The top front of a restaurant robot's tower carries its touch screen, and this part is the housing round it. The screen's middle is 1,145 mm above the floor and 186 mm ahead of the tower's axis, and it leans back 40°. Its glass is 186 × 120 mm and is bonded on; the module behind it is 165 × 100 × 6 mm, with sockets 6 mm deeper.

The tower's shell leaves an opening 206.6 mm wide, from 1,062.7 mm upward and back to 54.7 mm ahead of the axis, with 20 mm corners. Behind the screen an inner wall runs parallel to it, some 24 mm away, and screws can come through it 88 mm to each side of the middle. Two microphones of 6 mm, 40 mm to each side at 1,081 mm, need to hear the staff. Fingers press the glass all day, and it gets wiped with wet cloths. We build 2,000 a year.

The screen is wider and flatter than the round tower can hold, so the cover grows a pod out of the tower's curve that ends in a flat face. That shape is moulded in 3 mm ABS and painted.

The window is 167 × 102 mm: 1 mm clear of the module all round, while the glass still has at least 9 mm of face to bond to on every side. A rim of 3 mm surrounds the glass.

I draw the mould square to the screen. The window, both screw bosses and both 3 mm microphone holes then point the same way, and none needs a slide. The bosses stand 88 mm out, which puts their 7 mm width just beside the module. Screws come from the inner wall, so no head shows on the front and the pressing finger pushes the bosses toward that wall. Both bosses stand near the screen's mid-height, though: a press at the glass's top or bottom edge tips the cover by some 0.3 mm, until its edge meets the shell's and helps to carry the finger. Small flats behind the holes seat the microphones, which are bonded in. But the holes slope down inward at 40°, just below the glass, and open ones would let a wet cloth's water run onto the microphones. So each flat gets a waterproof acoustic membrane, 6 mm across, with an adhesive ring on both faces: one seals it to the flat round the 3 mm hole, and the microphone is bonded to the other. The middle 3 mm stay free of glue, to let the sound through. Water left standing in a hole still muffles its microphone until it dries.

CAD program (CadQuery, mm):

```python
"""Head cover."""

from math import cos, radians, sin, tan
import cadquery as cq

WALL = 3
DRAFT = 1
FINE_DRAFT = 0.6
BOSS_D, PILOT_D = 7, 2.8  # for 3.5 tapping screws
EGG = [(150, 462), (167, 476), (193, 505), (210, 530), (226, 568), (237, 615), (246, 700), (250, 830), (246, 950), (241, 1005), (234, 1050),
       (223, 1100), (214, 1127), (200, 1150), (178, 1170), (150, 1182), (115, 1190), (60, 1197), (6, 1200)]
TUNNEL = [(-20, 513), (0, 514), (60, 519), (110, 530), (145, 546), (166, 567), (181, 592), (200, 655), (207, 720), (209, 810), (208, 900), (203, 980),
          (193, 1047), (179, 1102), (155, 1140), (118, 1163), (60, 1175), (0, 1179), (-20, 1180)]
HEAD_HALF, HEAD_Z, HEAD_BACK, HEAD_R = 103, 1063, 55, 20
HEAD_SCREW_X = 88
SCREEN_Y, SCREEN_Z, SCREEN_LEAN = 186, 1145, 40
GLASS = (186, 120, 1.5)
GLASS_R = 10
MODULE = (165, 100, 6)
GLASS_RIM = 3
CHIN, NAPE, CHIN_BULGE = (200, 1064), (50, 1186), 43
MIC_X = 40
MIC_Z = 1081
MIC_HOLE = 3
MIC_D = 6
AHEAD = (0, -1, 0)
SIDE = cq.Plane((0, 0, 0), AHEAD, (-1, 0, 0))  # reach ahead of the axis, height
SCREEN = cq.Plane((0, -SCREEN_Y, SCREEN_Z), (1, 0, 0), (0, -cos(radians(SCREEN_LEAN)), sin(radians(SCREEN_LEAN))))
FAR = 1400


def offset(plane, h):
    """The parallel plane at h along the normal."""
    return cq.Plane(plane.origin + plane.zDir * h, plane.xDir, plane.zDir)


def front(x, reach, z):
    """The plane that faces forward, so far ahead of the axis."""
    return cq.Plane((x, -reach, z), (1, 0, 0), AHEAD)


def slope(length, angle):
    return length * tan(radians(angle))


def peg(plane, d, start, end, angle=-FINE_DRAFT):
    """A round peg that is d across on the plane and widens by the angle along its normal."""
    cone = cq.Solid.makeCone(d / 2 + slope(start, angle), d / 2 + slope(end, angle), end - start)
    return cq.Workplane(obj=cone.moved(offset(plane, start).location))


def drawn(plane, outline, start, end, angle=-DRAFT):
    """A drafted prism. outline(grow) gives its section; it widens by the angle along the plane's normal."""
    sections = [outline(slope(h, angle)).moved(offset(plane, h).location) for h in (start, end)]
    return cq.Workplane(obj=cq.Solid.makeLoft(sections, True))


def rounded(wire, r):
    """The flat wire with all its corners rounded."""
    face = cq.Face.makeFromWires(wire)
    return face.fillet2D(r, face.Vertices()).outerWire()


def oblong(w, h, r):
    def outline(grow):
        return rounded(cq.Workplane().rect(w + 2 * grow, h + 2 * grow).val(), r + grow)
    return outline


def meridian(points, inset=0):
    """A smooth line ahead of the axis through (reach, height) points, moved toward the axis by inset."""
    line = cq.Workplane(SIDE).spline(points).val()
    steps = [k / (3 * len(points)) for k in range(3 * len(points) + 1)]
    moved = [line.positionAt(t) + line.tangentAt(t).cross(cq.Vector(1, 0, 0)) * inset for t in steps]
    return cq.Workplane(SIDE).spline([SIDE.toLocalCoords(p) for p in moved])


def egg(inset=0):
    line = meridian(EGG, inset)
    foot, crown = line.val().startPoint(), line.val().endPoint()
    return (
        line.lineTo(0, crown.z)
        .lineTo(0, foot.z)
        .close()
        .revolve(360, (0, 0), (0, 1))
        .rotate((0, 0, 0), (0, 0, 1), 180)
    )


def behind_screen(x):
    """The plane on the liner's face where that runs parallel to the screen."""
    points = meridian(TUNNEL).val().positions([k / 2000 for k in range(2001)])
    point = max(points, key=lambda p: p.dot(SCREEN.zDir))
    return cq.Plane(point + cq.Vector(x, 0, 0), (1, 0, 0), SCREEN.zDir)


def opening(half, z, r, back):
    """A round-cornered gap in the front skin, open upward from z."""
    tall = 200
    return drawn(front(0, SCREEN_Y + 40, z + tall / 2), oblong(2 * half, tall, r), back - SCREEN_Y - 40, 90, FINE_DRAFT)


def head(inset=0):
    """The egg's crown with the screen's flat and the pod that carries its corners."""
    chin, nape = cq.Vector(0, -CHIN[0], CHIN[1]), cq.Vector(0, -NAPE[0], NAPE[1])
    root = cq.Plane((chin + nape) * 0.5, (1, 0, 0), cq.Vector(1, 0, 0).cross(nape - chin))
    flat = offset(SCREEN, -inset)
    face = oblong(GLASS[0] + 2 * (GLASS_RIM - inset), GLASS[1] + 2 * GLASS_RIM - 1.2 * inset, GLASS_R + GLASS_RIM - inset)(0)
    x, y = HEAD_HALF - 2 - inset, (nape - chin).Length / 2 - 0.6 * inset
    foot = (
        cq.Workplane()
        .moveTo(-x, -y)
        .threePointArc((0, -y - CHIN_BULGE), (x, -y))
        .lineTo(x, y)
        .lineTo(-x, y)
        .close()
        .val()
    )
    foot = rounded(foot, HEAD_R - inset)
    pod = cq.Solid.makeLoft([foot.moved(offset(root, -inset).location), face.moved(flat.location)], True)
    return (
        egg(inset)
        .cut(cq.Workplane(flat).rect(FAR, FAR).extrude(FAR))
        .union(cq.Workplane(obj=pod))
    )


def microphone_seat(x):
    """Where a microphone lies behind its hole."""
    inside = cq.Edge.makeLine(cq.Vector(x, -FAR, MIC_Z), cq.Vector(x, 0, MIC_Z)).intersect(egg().val())
    skin = min(inside.Vertices(), key=lambda v: v.Y).Center()
    return offset(cq.Plane(skin, (1, 0, 0), SCREEN.zDir), -7)


mid_wall = head(WALL / 2)

cover = (
    head()
    .cut(head(WALL))
    .intersect(opening(HEAD_HALF, HEAD_Z, HEAD_R, HEAD_BACK))
    .cut(drawn(SCREEN, oblong(MODULE[0] + 2, MODULE[1] + 2, 1), -WALL - 1, 1))
)

# Screw bosses that run from their ends into the wall
boss_planes = [offset(behind_screen(s * HEAD_SCREW_X), WALL) for s in (-1, 1)]
pilot_limit = head(WALL + 0.2)
for plane in boss_planes:
    cover = cover.union(peg(plane, BOSS_D, 0, 40, FINE_DRAFT).intersect(mid_wall))
for plane in boss_planes:
    cover = cover.cut(peg(plane, PILOT_D, -1, 40).intersect(pilot_limit))

# Each flat takes a 6 mm waterproof acoustic membrane, and the microphone is bonded on that
for seat in (microphone_seat(-MIC_X), microphone_seat(MIC_X)):
    cover = cover.union(peg(seat, MIC_D + 1, 0, 12, FINE_DRAFT).intersect(mid_wall))
    cover = cover.cut(peg(seat, MIC_HOLE, -1, 14))

result = cover
```
